A reducer turns a vehicle's steering ring through this pinion, with 38 N m in normal work, reversing all day, and 113 N m when the wheel jams; 500 are needed a year. The ring has 119 teeth of module 2 and a 25 mm face, its axis is 139 mm away, and above the ring's underside the reducer's shaft has its end at 7 mm, with an M5 thread, and a 25 mm shoulder at 26 mm, with an ISO 14 spline 6 x 18 x 22 between them (minor diameter 17.98, teeth 4.96 wide). A steered casting passes 2 mm below the ring, and reducer and pinion must lift out together through a 60 mm hole.

The centre distance leaves 20 teeth, 44 mm over the tips, which passes the 60 mm hole. At a stall the teeth carry 113 / 0.020 = 5.7 kN. On 25 mm of face that is about 350 MPa at the root, so the pinion is 16MnCr5, hobbed and case-hardened.

Play in the spline would let it rock at each reversal. After hardening, the bore is therefore ground to 17.95 mm, 0.03 under the shaft, and the pinion is warmed and pressed on against the shoulder. The slots are broached 5.04 mm wide, so they still clear the 4.96 mm teeth if hardening moves them. They take the stall at about 55 MPa. The pinion is 26 mm long and ends level with the ring's underside. A recess 25 mm wide and 6 mm deep hides the washer and screw that secure it.

The part in build123d (millimetres):

```python
"""Steering pinion."""

from math import acos, cos, degrees, pi, radians, sin, tan
from build123d import *

RING_Z = 286  # underside of the ring gear
PLATE_Z, PLATE_T = 325, 17
DECK_Z = PLATE_Z + PLATE_T


def polar(radius, angle):
    return radius * cos(radians(angle)), radius * sin(radians(angle))


STEER_M = 2
STEER_TEETH = 20
STEER_BACKLASH = 0.08
SPLINES, SPLINE_ROOT, SPLINE_D, SPLINE_W = 6, 18 - 0.02, 22, 5  # ISO 14 spline of the steering reducer, centred on its minor diameter
SPLINE_SLOT = SPLINE_W + 0.04
STEER_GRIP = 0.03  # the pinion is warmed to 160 C and pressed on that diameter, so that it doesn't rock in its splines as the steering reverses
STEER_BORE = SPLINE_ROOT - STEER_GRIP
REDUCER_COLLAR = -30
REDUCER_END = -49
STEER_FACE, STEER_SINK, END_WASHER_D = DECK_Z + REDUCER_COLLAR - RING_Z, DECK_Z + REDUCER_END - 1 - RING_Z, 24
STEER_PINION_SECTION = [(END_WASHER_D + 1, 0, 0.5), (STEER_M * (STEER_TEETH + 2), 0, 0.8), (STEER_M * (STEER_TEETH + 2), STEER_FACE, 0.5), (STEER_BORE, STEER_FACE, 0.5),
                        (STEER_BORE, STEER_SINK), (END_WASHER_D + 1, STEER_SINK)]


def path(points):
    """A closed outline as (start, middle of an arc or None, end) pieces, with its corners chamfered or rounded."""
    ends = []
    for before, here, after in zip(points[-1:] + points[:-1], points, points[1:] + points[:1]):
        p, size = Vector(*here[:2]), here[2] if len(here) > 2 else 0
        u, v = (Vector(*before[:2]) - p).normalized(), (Vector(*after[:2]) - p).normalized()
        half = radians(u.get_angle(v)) / 2
        back = size if size >= 0 else -size / tan(half)
        ends.append((p + u * back, p - (u + v).normalized() * size * (1 / sin(half) - 1) if size < 0 else None, p + v * back))
    pieces = [piece for corner, following in zip(ends, ends[1:] + ends[:1]) for piece in (corner, (corner[2], None, following[0]))]
    return [piece for piece in pieces if (piece[0] - piece[2]).length > 1e-6]


def outline(points):
    face = Face(Wire([Edge.make_line(a, b) if middle is None else Edge.make_three_point_arc(a, middle, b) for a, middle, b in path(points)]))
    return face if face.normal_at().Z > 0 else -face


def radii(section):
    return [(d / 2, *rest) for d, *rest in section]


def half_section(section):
    return Plane.XZ * outline(radii(section))


def splines(width, tip_play=0):
    """The spline's teeth or slots, from the axis out."""
    with BuildSketch() as teeth:
        with PolarLocations(SPLINE_D / 4, SPLINES):
            Rectangle(SPLINE_D / 2, width)
        Circle(SPLINE_D / 2 - tip_play, mode=Mode.INTERSECT)
    return teeth.sketch


def involute(module, teeth, backlash, addendum=1.05, dedendum=1.25, pressure=20):
    """A spur gear's outline, with a tooth on +x."""
    pitch, alpha = module * teeth / 2, radians(pressure)
    base, root, tip = pitch * cos(alpha), pitch - dedendum * module, pitch + addendum * module
    half = lambda r: degrees((pi * module / 2 - backlash) / (2 * pitch) + tan(alpha) - alpha - tan(a := acos(min(base / r, 1))) + a)
    start, arcs = max(root, base), 1 if teeth > 40 else 2
    steps = [start + (tip - start) * k / (2 * arcs) for k in range(2 * arcs + 1)]
    edges = []
    for k in range(teeth):
        middle = 360 * k / teeth
        for side in (-1, 1):
            flank = [polar(r, middle + side * half(r)) for r in steps]
            edges += [Edge.make_three_point_arc(*flank[i:i + 3]) for i in range(0, 2 * arcs, 2)]
            if root < base:
                edges.append(Edge.make_line(polar(root, middle + side * half(root)), flank[0]))
        edges += [Edge.make_line(polar(tip, middle - half(tip)), polar(tip, middle + half(tip))),
                  Edge.make_line(polar(root, middle + half(root)), polar(root, middle + 360 / teeth - half(root)))]
    return Face(Wire(edges))


def tooth_gaps(module, teeth, backlash, z):
    """All that a hob takes off a blank, as a sketch at height z."""
    return Plane.XY.offset(z) * Face(Wire.make_circle(module * (teeth / 2 + 2)), [involute(module, teeth, backlash).outer_wire()])


section = STEER_PINION_SECTION
module = STEER_M
teeth = STEER_TEETH
backlash = STEER_BACKLASH
low = 0
high = STEER_FACE
broached = splines(SPLINE_SLOT)

with BuildPart() as gear:
    revolve(half_section(section), Axis.Z)
    extrude(tooth_gaps(module, teeth, backlash, low), high - low, mode=Mode.SUBTRACT)
    extrude(broached, max(p[1] for p in section), mode=Mode.SUBTRACT)

result = gear.part
```
